Background: the outer tube of a robot's telescopic boom ends at the rear in a drive unit. This part joins the two. One per robot, 40 a year.

It must:
- Meet the end of a square aluminium tube, 55 mm across the flats with 5 mm corners, which stands on a corner.
- Fill the 8 mm between the tube's end and the drive unit's face.
- Take four M5 screws that come through the drive unit from the rear, on a 58 mm square with level sides, centred on the tube. They reach 10 mm past the unit's face.
- Let a lead screw 20 mm across pass along the axis.
- Stay clear of a motor housing whose wall begins 45.7 mm to the right of the axis.
- Carry the screw's thrust, 2,600 N at peak, in both directions.

The tube's corners point up, down and sideways, while the screws sit on the diagonals. Each screw therefore comes out 13.5 mm from the nearest flat and its tip runs free beside the tube. No nut is needed: 8 mm of 6061-T6 gives an M5 thread 1.6 diameters, and each screw carries 650 N.

The outline is an 82 mm square. The tube measures about 74 mm over its rounded corners, so 4 mm remain outside them for the weld. On the right, 41 mm of half width stays 4.7 mm clear of the motor housing. Corners of 14 mm radius still leave 11 mm from a screw's centre to the edge.

A 26 mm hole passes the lead screw with 3 mm all round. The piece is flat, so it is laser cut from 8 mm plate and tapped.

CAD program (OpenSCAD, mm):

```openscad
// Tube flange.

$fn = 96;

OUTER_FROM = -104;
BAND_TO = -112;
FLANGE_HOLES = corners(58, 58);

t = OUTER_FROM - BAND_TO;
eps = 0.01;

function corners(width, height) =
    [for (i = [-1, 1], j = [-1, 1]) [i * width / 2, j * height / 2]];

module rounded_square(side, r) {
    offset(r) square(side - 2 * r, center = true);
}

module holes(d, depth, points = [[0, 0]]) {
    for (p = points)
        translate([p[0], p[1], -eps])
            cylinder(d = d, h = depth + 2 * eps);
}

difference() {
    linear_extrude(t) rounded_square(82, 14);
    holes(26, t);
    holes(5, t, FLANGE_HOLES);
}
```
